Inside a steered robot axle, this shaft takes drive from the differential to the wheel's universal joint. Distances run outward from the axle's middle.

- A gear with a 6 mm D-shaped bore, flat 2.02 mm from the axis, sits from 5 to 11 mm; its lead-in leaves about 5 mm of the flat. A 6 mm passage follows, to 20 mm.
- The axle tube's bore is 10 mm.
- A bearing 8 × 16 × 5 fills 66.4 to 71.4 mm; its seat opens outward.
- The joint's centre is at 82 mm, in a wheel-side socket 11.4 mm across from 78.5 to 88.5 mm, with a flared mouth.
- A 3 mm pin fixed across that socket passes through a loose barrel, 6.45 mm across and 9 mm long, which this shaft must hold.
- The joint works at up to 25° either way.
- Torque: 2.1 N m.
- The shaft must draw out sideways with its bearing.
- Four a year.

To draw outward, the shaft may only grow from the gear to the bearing. I turn it from 42CrMo4, 83.5 mm long: 5.96 mm in the gear, 7.8 mm along the tube, then an 8.006 mm bearing seat and a 10 mm collar. The bearing goes on from the inner end, is pressed onto its seat and stops at the collar.

A flat 2 mm from the axis drives in the gear. The torque puts 2,100/1.47 = 1,430 N on half of it, 2.2 × 5 mm, which is about 130 MPa on average.

The outer end is an 11 mm ball, so it can tilt in the socket. A 6.5 mm cross hole holds the barrel, and a 4 mm slot at right angles to it lets the pin swing. The slot's floor lies 3.8 mm behind the joint's centre, which frees the pin to about 28°. Flat, barrel hole and slot are milled in one set-up, which keeps them aligned.

The model, in FreeCAD:

```python
"""Half shaft."""

import math
import FreeCAD as App
import Part
from FreeCAD import Vector

KINGPIN_X = 82
JOINT_BALL = 11
BARREL_D = 6.5
PIN_D = 3
HALF_SHAFT_D, HALF_SHAFT_IN, HALF_SHAFT_STEP, HALF_SHAFT_COLLAR, FLAT = 8, 3, 22, (10, 2), 2
CARRIER_X = (62, 71.4)
DIFF_IN = 11
JOURNAL_D = 6
BEARING_FIT = 0.006
SLIP = JOURNAL_D - 0.04
X = Vector(1, 0, 0)
Z = Vector(0, 0, 1)


def stepped(steps, start=0, edge=0.3):
    """The (radius, z) line of a shaft from its (diameter, length) steps. Both ends are chamfered, and a taper leads up to each seat."""
    line, z, sizes = [], start, [0, *(d for d, _ in steps), 0]
    for before, (d, length), after in zip(sizes, steps, sizes[2:]):
        line += [(d / 2, z + 0.5 * (0 < before - d < 0.3)), (d / 2, z + length - 0.5 * (0 < after - d < 0.3))]
        z += length
    (r0, z0), (r1, z1) = line[0], line[-1]
    return [(r0 - edge, z0), (r0, z0 + edge), *line[1:-1], (r1, z1 - edge), (r1 - edge, z1)]


SHANK_D, SHAFT_SEAT = HALF_SHAFT_D - 0.2, (CARRIER_X[1] - 6, CARRIER_X[1])
BALL_NECK, BALL_TIP = math.sqrt(JOINT_BALL ** 2 - SHANK_D ** 2) / 2, 4.5
HALF_SHAFT = [*stepped([(SLIP, HALF_SHAFT_STEP - HALF_SHAFT_IN), (SHANK_D, SHAFT_SEAT[0] - HALF_SHAFT_STEP),
                        (HALF_SHAFT_D + BEARING_FIT, SHAFT_SEAT[1] - SHAFT_SEAT[0]), HALF_SHAFT_COLLAR, (SHANK_D, 1)], HALF_SHAFT_IN)[:-2],
              (SHANK_D / 2, KINGPIN_X - BALL_NECK)]
BALL_SLOT = (PIN_D + 1, KINGPIN_X - 3.8)

points = [Vector(r, 0, z) for r, z in [(0, HALF_SHAFT_IN), *HALF_SHAFT]]
tip = Vector(math.sqrt(JOINT_BALL ** 2 / 4 - BALL_TIP ** 2), 0, KINGPIN_X + BALL_TIP)
ball = Part.Arc(points[-1], Vector(JOINT_BALL / 2, 0, KINGPIN_X), tip).toShape()
end = Part.makePolygon([tip, Vector(0, 0, tip.z), points[0]])
section = Part.Face(Part.Wire([*Part.makePolygon(points).Edges, ball, *end.Edges]))
shaft = section.revolve(Vector(0, 0, 0), Z, 360)

# drives in the side gear
shaft = shaft.cut(Part.makeBox(JOURNAL_D - FLAT, 2 * JOURNAL_D, DIFF_IN + 0.5, Vector(FLAT, -JOURNAL_D, 0)))
shaft = shaft.cut(Part.makeCylinder(BARREL_D / 2, 2 * JOINT_BALL, Vector(-JOINT_BALL, 0, KINGPIN_X), X))
# the pin swings in this
shaft = shaft.cut(Part.makeBox(BALL_SLOT[0], 2 * JOINT_BALL, JOINT_BALL, Vector(-BALL_SLOT[0] / 2, -JOINT_BALL, BALL_SLOT[1])))

result = shaft
Part.show(result)
```
